- Left side cover of a low indoor robot's chassis; 60 a year. It must come off sideways with everything above and ahead in place.
- Datum: x forward from the wheel axle, y left of the centreline, z up from the floor.
- Wheel: 165 mm diameter, outer face y 197.5.
- Lid: top face z 205, edge y 193; M4 thread at x 108, y 186. The deck above starts at z 230.
- Nuts on brackets, M4, facing outward: x −120, z 34 and x 104, z 47.
- Rear post, M4: y 104, z 102 and 185.
- Rear panel and front sill begin at y 96.
- Visor edge: y 146 at z 118 to y 170 at z 214, corner radius 18.
- Bumper: ahead of x 116, below z 104, upper rear corner radius 22; moves 4 mm.
- Light lens corners, x/z: 122/201, 184/201, 184/183, 158/185, 122/195; radius 40 at 158/185, 2.7 at the others. Lens and visor are made 0.4 mm smaller all round than the outlines given here.
- Keep within 325 mm of the axle's middle. Expect knocks from furniture.

A large, thin cover at 60 a year suits vacuum forming: 6 mm ABS over one mould, then trimmed on a router. The sheet's area about doubles over a mould some 200 mm deep, which thins it to about the 3 mm drawn. The walls lean 1.5° so that the sheet releases.

The skirt ends 26 mm above the floor and rises 5 mm toward the bumper, where the cut-out leaves the 4 mm that the bumper moves. A lip about 15 mm wide lies on the lid and has a rounded tab for its one screw. Two more screws enter the brackets from the side and two the rear post, so five screws free the shell and it pulls off sideways.

Round the wheel the wall swells 8 mm, to y 216, and runs out round the rear corner. The inside clears the wheel by about 13 mm at the axle and 3 mm near the wheel's top. The openings for visor and lens are cut to the given outlines.

The model, in CadQuery:

```python
"""Left shell."""

import math
import cadquery as cq

WALL = 3
SEAM = 0.8
SHELL_PLAN = (-238, 220, 208, 86, 105)  # rear, front, half width, rear and front corner radius
SHELL_LOW, SHELL_TOP, SHELL_DRAFT, SHELL_EDGE, SHELL_LIP = 26, 208, 1.5, 9, 20
BULGE_REAR, BULGE_FRONT, BULGE_TOP, BULGE_R, BULGE_Y = -126, 30, 142, 40, 216  # face of the wheel house
BULGE_CORNER = 106  # behind its face it sweeps round the rear corner, and runs out in it
BUMPER_X = 116
BUMPER_TOP = 104
BUMPER_R = 22
BUMPER_GAP = 4
SKIRT_STEP = (56, 80, 5)  # the skirt's edge rises toward the bumper: from, to, rise
VISOR_LOW = 118
VISOR_HALF = 170
VISOR_HALF_LOW = 146
VISOR_R = 18
LENS_CORNERS = [(122, 201, 2.7), (184, 201, 2.7), (184, 183, 2.7), (158, 185, 40), (122, 195, 2.7)]  # x, z
SHELL_SCREWS, LIP_SCREW = [(-120, 34), (104, 47)], (108, 186)  # x, z; x, y
SHELL_END = 96  # the two side shells end here, at the rear panel and the front sill
TOP_Z = 200
DOOR_SCREW_Y = 8
DOOR_SCREW_Z = (102, 185)
CLEAR = {4: 4.5}
SLOPE = math.tan(math.radians(SHELL_DRAFT))


def polygon(points, plane):
    """A closed outline through corners (x, y) or (x, y, radius), ready to extrude."""
    wire = cq.Wire.makePolygon([cq.Vector(*p[:2]) for p in points], close=True)
    for p in points:
        if len(p) > 2:
            corner = min(wire.Vertices(), key=lambda v: (v.Center() - cq.Vector(*p[:2])).Length)
            wire = wire.fillet2D(p[2], [corner])
    return cq.Workplane(plane).newObject([wire.moved(cq.Location(plane))]).toPending()


def outline(z, inset=0):
    """The shell's plan, laid at height z."""
    rear = SHELL_PLAN[0] + inset
    front, half, rear_r, front_r = (v - inset for v in SHELL_PLAN[1:])
    return polygon(
        [(rear, -half, rear_r), (front, -half, front_r), (front, half, front_r), (rear, half, rear_r)],
        cq.Plane((0, 0, z)),
    )


def shell_side(x, z):
    """The outside of the lower shell's flank."""
    return (BULGE_Y if x < BULGE_FRONT else SHELL_PLAN[2]) - z * SLOPE


def shell_body(inset=0):
    """The lower body with its right bulge, solid; with an inset, the room inside it."""
    body = (
        outline(0, inset)
        .extrude(SHELL_TOP - inset, taper=SHELL_DRAFT)
        .faces(">Z").edges().fillet(SHELL_EDGE - inset)
    )
    rims = []
    for depth in (26, 0):
        grow = 1.5 * depth - 0.3 * inset
        front, top = BULGE_FRONT + 2.4 * grow, BULGE_TOP + grow
        plane = cq.Plane((0, depth + inset - BULGE_Y, 0), (1, 0, 0), (0, -1, SLOPE))
        rims.append(
            polygon(
                [(BULGE_REAR, -60), (front, -60), (front, top, BULGE_R + grow), (BULGE_REAR, top)], plane
            ).val()
        )
    bulge = (
        cq.Workplane(obj=cq.Solid.makeLoft(rims, True))
        .faces("<Y").edges("not(<Z or <X)").fillet(22 - inset)
    )
    corner = cq.Solid.revolve(
        bulge.faces("<X").val(),
        90,
        cq.Vector(BULGE_REAR, BULGE_CORNER - BULGE_Y, 0),
        cq.Vector(BULGE_REAR, BULGE_CORNER - BULGE_Y, -1),
    )
    return body.union(bulge.union(cq.Workplane(obj=corner)))


def shell_opening():
    """Inside the top lip, which has a tab for one screw on each side."""
    tabs = (
        cq.Workplane(origin=(0, 0, TOP_Z))
        .pushPoints([(LIP_SCREW[0], side * LIP_SCREW[1]) for side in (-1, 1)])
        .circle(7)
        .extrude(20, both=True)
    )
    return (
        outline(TOP_Z, SHELL_LIP)
        .extrude(-10)
        .cut(tabs)
        .faces(">Z").wires().toPending()
        .offset2D(-8.5)
        .offset2D(8.5)
        .extrude(20, combine=False)
    )


def visor_opening():
    return polygon(
        [
            (-VISOR_HALF_LOW, VISOR_LOW, VISOR_R),
            (VISOR_HALF_LOW, VISOR_LOW, VISOR_R),
            (VISOR_HALF, SHELL_TOP + 6),
            (-VISOR_HALF, SHELL_TOP + 6),
        ],
        cq.Plane((150, 0, 0), (0, 1, 0), (1, 0, -SLOPE)),
    ).extrude(100)


def bumper_recess():
    """What is cut from the shell's front, seen from the side."""
    (start, end, rise), x, top = SKIRT_STEP, BUMPER_X - BUMPER_GAP, BUMPER_TOP + BUMPER_GAP
    return polygon(
        [
            (2 * start - end, SHELL_LOW - rise),
            (2 * start - end, 0),
            (300, 0),
            (300, top),
            (x, top, BUMPER_R + BUMPER_GAP),
            (x, SHELL_LOW + rise),
            (end, SHELL_LOW + rise, 40),
        ],
        cq.Plane.named("XZ"),
    ).extrude(250)


def shell_holes():
    """The screw holes in the flank, the top lip and the rear wall."""
    planes = [cq.Plane.named("XZ", (x, -shell_side(x, z), z)) for x, z in SHELL_SCREWS]
    planes.append(cq.Plane((LIP_SCREW[0], -LIP_SCREW[1], SHELL_TOP)))
    for z in DOOR_SCREW_Z:
        seat = (SHELL_PLAN[0] + WALL + z * SLOPE, -(SHELL_END + DOOR_SCREW_Y), z)
        planes.append(cq.Plane(seat, (0, 1, 0), (-1, 0, SLOPE)))
    return [cq.Workplane(plane).circle(CLEAR[4] / 2).extrude(WALL + 1, both=True) for plane in planes]


def make_right_shell():
    """Comes off sideways, with deck, visor and bumper in place."""
    side = (
        cq.Workplane()
        .box(600, 300, 300, centered=(True, False, False))
        .translate((0, -300 - SHELL_END - SEAM / 2, SHELL_LOW))
    )
    lens = polygon(LENS_CORNERS, cq.Plane.named("XZ", (0, -150, 0))).extrude(100)
    shell = (
        shell_body()
        .cut(shell_body(WALL))
        .intersect(side)
        .cut(shell_opening())
        .cut(visor_opening())
        .cut(lens)
        .cut(bumper_recess())
    )
    for hole in shell_holes():
        shell = shell.cut(hole)
    return shell


result = make_right_shell().mirror("XZ")
```
